- Two of these, one below and one above, hold a machine's two vacuum lines where they leave at the back. Both must be the same piece; 80 a year.
- Datum: the machine's centre line, x to the right, and the top of the frame's rear sill, 40 mm wide.
- Lines: stainless tubes running front to rear, 28 mm across at x = 100 and 44.45 mm at x = 190, both axes 50 mm above the sill.
- The sill has M6 threads at x = 77 and 159, on its middle line.
- Room: a frame post begins at x = 235, and the rear panel lies 20 mm behind the sill's middle line.
- Load: the evacuated hoses to the pumps pull the lines backward, 0.101 x π/4 x 44.45² = 157 N and 62 N.
- The tubes must not be scratched. 10 to 45 °C.

The lines are gripped between two like halves, milled from acetal, which is softer than the stainless tubes and doesn't mark them. A half is 151 x 30 mm and 49.5 high. As it ends 0.5 mm short of the tubes' axes, 1 mm stays open between the halves, and the screws squeeze the tubes and not the joint.

The large tube lies outside both M6 screws and gets a fifth of their pull. Its 157 N, at an assumed friction of 0.2 on two sides, take 390 N, or 1 kN in each screw.

They pass both halves into the sill, one outside the small tube and one between the tubes, with more than 5 mm of acetal between hole and tube. Each hole has a counterbore 18 mm deep from the outer face. In the upper half it sinks the head, so that a 90 mm screw reaches the sill. In the lower half it lies unused.

CAD program (FreeCAD, mm):

```python
"""Pipe cradle, placed as the lower half; z counts from the tubes' axes, 50 mm above the top of the sill."""

import FreeCAD as App
import Part
from FreeCAD import Vector

CLEARANCE = 6.6  # M6
CAP_HEAD = 10  # across
KF25_TUBE = 28
KF40_TUBE = 44.45
LINE_Z = 160
LOCK_OUTLET_X = 100
BASE_RAIL_Z = (70, 110)
FORELINE_X = 190
CRADLE_X = (68, 219)
CRADLE_CAP = 32

WIDTH = 30
bottom = BASE_RAIL_Z[1] - LINE_Z
top = -0.5

half = Part.makeBox(CRADLE_X[1] - CRADLE_X[0], WIDTH, top - bottom, Vector(CRADLE_X[0], -WIDTH / 2, bottom))

cuts = []
for x, d in [(FORELINE_X, KF40_TUBE), (LOCK_OUTLET_X, KF25_TUBE)]:
    cuts.append(Part.makeCylinder(d / 2, WIDTH + 2, Vector(x, -WIDTH / 2 - 1, 0), Vector(0, 1, 0)))

# Clearance holes, and counterbores where the heads are sunk.
for x in (77, 159):
    cuts.append(Part.makeCylinder(CLEARANCE / 2, top - bottom + 2, Vector(x, 0, bottom - 1)))
    cuts.append(Part.makeCylinder((CAP_HEAD + 1) / 2, -CRADLE_CAP - bottom + 1, Vector(x, 0, bottom - 1)))

for tool in cuts:
    half = half.cut(tool)

result = half.removeSplitter()
Part.show(result)
```
